A bench heat press stands on four feet under a pressed steel base. The user pulls hard on a lever, so the press must neither slide nor mark the table.

- The foot fits against the flat underside of the base sheet, which is 1.9 mm thick and must sit 24.1 mm above the bench.
- The sheet has one 5.5 mm hole on the foot's axis for fixing it.
- The base's side wall stands 27 mm from that axis at the nearest point.
- At the two rear feet, a channel pressed into the sheet bulges down from the flat underside. It starts 14.9 mm from the axis and is 0.6 mm deep at 16 mm.
- Worst load: 220 N straight down, with some sideways push.
- No metal may touch the bench.
- Indoor use, near room temperature.
- 80,000 a year.

The foot has to grip, carry 220 N and keep its fastener off the bench. I mould it in natural rubber, 24.1 mm high, tapering from 32 mm at the sheet to 28 mm at the bench. The taper also lets it leave the mould. At the rear feet the top's rim overlaps the sheet's channel by 1.1 mm (16 - 14.9) and has to give up to 0.6 mm there. That is 2.5% of the foot's height (0.6 / 24.1), which the rubber takes up as the screw is tightened.

An M5 x 20 screw comes down through the sheet and an 8 mm thick rubber roof. Its washer and lock nut sit in a recess 16 mm wide at the top and 18 mm at the mouth. The screw's tip ends 6 mm above the bench (24.1 + 1.9 - 20), so metal stays clear.

The recess leaves a ring of 361 mm² on the bench. At 220 N that is 0.6 MPa, a light load for rubber.

CAD program (CadQuery, mm):

```python
"""Foot."""

import cadquery as cq

BASE_T = 1.9
BASE_RIM = 8
BASE_H = 18
FOOT_D, FOOT_ROOF = 32, 8
BASE_Z = BASE_RIM + BASE_H

height = BASE_Z - BASE_T

result = (
    cq.Workplane("XZ")
    .polyline([
        (9, 0),
        (FOOT_D / 2 - 2, 0),
        (FOOT_D / 2, height),
        (2.75, height),
        (2.75, height - FOOT_ROOF),
        (8, height - FOOT_ROOF),
    ])
    .close()
    .revolve(360, (0, 0, 0), (0, 1, 0))
)
```
